A crane's steering drum turns 90° each way about an upright axis, and this piece, fixed inside the drum, at its front when the steering is straight, and pointing in at the axis, ends that travel. Measured from the axis and from the top of the fixed plate below, the drum's bore is 140 mm and its lower edge is 4 mm up; the two stops are round heads, 16 mm across and 10 mm high, standing on the plate 16 mm behind the axis and 58 mm to either side, and a fixed bearing housing of 100 mm diameter fills the middle. A driver pulling 300 N at the end of a 0.9 m tiller presses it against a stop with 4.7 kN. Yearly need: 30.

The stop's place sets the width. At 90° the lug's middle line lies 16 mm from the centre of a head with 8 mm radius, so the lug must be 16 mm wide to touch exactly then.

It reaches inward to a radius of 53 mm. That covers the middle of the stop head at 58 mm and leaves 3 mm to the bearing housing. The outer end is cut to the drum's 70 mm inner radius, so it seats closely for welding.

At 12 mm thick and flush with the drum's lower edge, it overlaps the head by 6 mm in height. The 4.7 kN acts 12 mm from the drum wall and bends the root with 56 N m, or about 110 MPa in S355. The shape is laser-cut from plate, with 2 mm corners at the free end.

The part in FreeCAD (millimetres):

```python
"""Drum lug, drawn from the drum's axis with x forward; z = 0 is the drum's lower edge, 4 mm above the fixed plate."""

import math
import FreeCAD as App
import Part
from FreeCAD import Vector

DRUM_D = 150
DRUM_WALL = 5
DRUM_LUG_W = 16
DRUM_LUG_R = 53
DRUM_LUG_T = 12

inner_r = DRUM_D / 2 - DRUM_WALL
half_w = DRUM_LUG_W / 2
end_x = math.sqrt(inner_r**2 - half_w**2)

# The outer end follows the inside of the drum wall
a = Vector(DRUM_LUG_R, -half_w, 0)
b = Vector(end_x, -half_w, 0)
c = Vector(end_x, half_w, 0)
d = Vector(DRUM_LUG_R, half_w, 0)
profile = Part.Wire([
    Part.LineSegment(a, b).toShape(),
    Part.Arc(b, Vector(inner_r, 0, 0), c).toShape(),
    Part.LineSegment(c, d).toShape(),
    Part.LineSegment(d, a).toShape(),
])
lug = Part.Face(profile).extrude(Vector(0, 0, DRUM_LUG_T))

# Round the two upright edges at the inner end
corners = [
    e for e in lug.Edges
    if abs(e.CenterOfMass.x - DRUM_LUG_R) < 1e-4
    and abs(e.CenterOfMass.z - DRUM_LUG_T / 2) < 1e-4
]
result = lug.makeFillet(2, corners)
Part.show(result)
```
